- Sends air to one pump chamber while the other exhausts, then swaps them. One per pump, 1,000 a year.
- Bore: 20 mm, brass. Datum: its middle.
- Ports are rings of 8 mm holes: exhaust at 0, chambers at ±16, supplies at ±32 mm.
- Soft stops at ±58 mm. The spool has to travel 16 mm between them.
- Pilot air at up to 8.6 bar acts on either end, moves the spool and holds it; there is no spring.
- The air way must be no smaller than a 13 mm bore (133 mm²).
- Supply must never blow straight to exhaust during the change.
- Damp air, about 195 changes a minute, no lubricator.

Stops 116 mm apart and 16 mm of travel make the spool 100 mm long. Two waists, 24 mm wide and centred at ±16, each join a chamber port to its supply or to the exhaust.

The land between them is 8 mm, exactly a port's width. At mid-travel it just covers the exhaust while the outer lands just cover both supplies, so no open way links them. The waists are 11 mm thick, which leaves π/4 × (20² - 11²) = 219 mm² for the air.

I use no seals on the spool. Rubber rings would cross 8 mm holes at every change. Instead the lands are ground to 19.97 mm, 0.03 under the bore; the small leak is accepted. Pilot air pushes with 0.86 × 314 = 270 N, ample for a free-running fit.

The material is 303 stainless steel, which turns well, resists damp and runs against brass. Chamfers of 0.8 mm ease it into the bore.

The model, in OpenSCAD:

```openscad
// Valve spool.

$fn = 96;

SIDES = [1, -1];
PORT_PITCH = 16;
SPOOL_D = 20;
SPOOL_L = 100;
SPOOL_PLAY = 0.03;
SPOOL_CHAMFER = 0.8;
SLEEVE_PORT = 8;

SPOOL_R = (SPOOL_D - SPOOL_PLAY) / 2;
SPOOL_GROOVES = [for (s = SIDES) [11, s * PORT_PITCH, 2 * PORT_PITCH - SLEEVE_PORT]];

// The rings that a grooving tool takes out: [floor diameter, middle, width].
module grooves(rows) {
    for (row = rows)
        translate([0, 0, row[1]])
            rotate_extrude()
                translate([row[0] / 2, -row[2] / 2])
                    square([15, row[2]]);
}

module chamfered_cylinder(h, r, c) {
    rotate_extrude()
        polygon([
            [0, -h / 2],
            [r - c, -h / 2],
            [r, -h / 2 + c],
            [r, h / 2 - c],
            [r - c, h / 2],
            [0, h / 2]
        ]);
}

difference() {
    chamfered_cylinder(SPOOL_L, SPOOL_R, SPOOL_CHAMFER);
    grooves(SPOOL_GROOVES);
}
```
